- Main bending member of a survey aircraft's centre wing, between two detachable outer wings.
- The wing is held to the body at 66 mm either side of the middle. At the 3.8 g limit the bending moment between those points is 304 N m.
- At each end a square joiner, 22 mm outside, is bonded in along 188 mm. Its bend, where the outer wing starts, lies 358 mm from the middle.
- The ribs are cut to suit the spar and bonded to it.
- At its ends the wing leaves 55 mm of height inside the skins.
- It should yield nowhere at limit load and not break at one and a half times that.
- 40 a year. The shop wants as little work on it as possible.

The joiners need a square socket at each end, and a square tube is a socket along its whole length. A stock one-inch tube, 25.4 mm with 1.5 mm walls, has a 22.4 mm bore, so a 22 mm joiner goes in with 0.2 mm for glue on each side.

Its section modulus is 1,079 mm³, so 304 N m gives 282 MPa. That is about where aluminium 6061-T6 yields. 7075-T6 yields near 500 MPa and still holds at one and a half times the load, 423 MPa.

The tube is sawn to 712 mm, 2 mm short of each joiner's bend. That is all the work on it. Ribs and joiners are bonded, so there are no holes to weaken the walls where the bending is greatest. It weighs about 290 g.

The part in build123d (millimetres):

```python
"""Centre spar."""

from build123d import *

BREAK_Y = 358
SPAR = 25.4
SPAR_WALL = 1.5
Z = Vector(0, 0, 1)
CUT = Mode.SUBTRACT
ON_BASE = (Align.CENTER, Align.CENTER, Align.MIN)


def facing(origin, z):
    return Location(Plane(origin, z_dir=z))


def boss(at, along, d, length, mode=Mode.ADD):
    """A cylinder from a point along a direction, as a feature of the open part."""
    with Locations(facing(at, along)):
        Cylinder(d / 2, length, align=ON_BASE, mode=mode)


def bore(at, along, d, length):
    boss(at, along, d, length, CUT)


def across(y):
    """The plane of a rib at y: its x is forward, its y is up."""
    return Plane.XZ.offset(-y)


y0 = 2 - BREAK_Y
y1 = BREAK_Y - 2
locks = ()

with BuildPart() as part:
    with BuildSketch(across(y1)):
        Rectangle(SPAR, SPAR)
        Rectangle(SPAR - 2 * SPAR_WALL, SPAR - 2 * SPAR_WALL, mode=CUT)
    extrude(amount=y1 - y0)
    for y in locks:
        bore((0, y, SPAR), -Z, 4.5, 2 * SPAR)

result = part.part
```
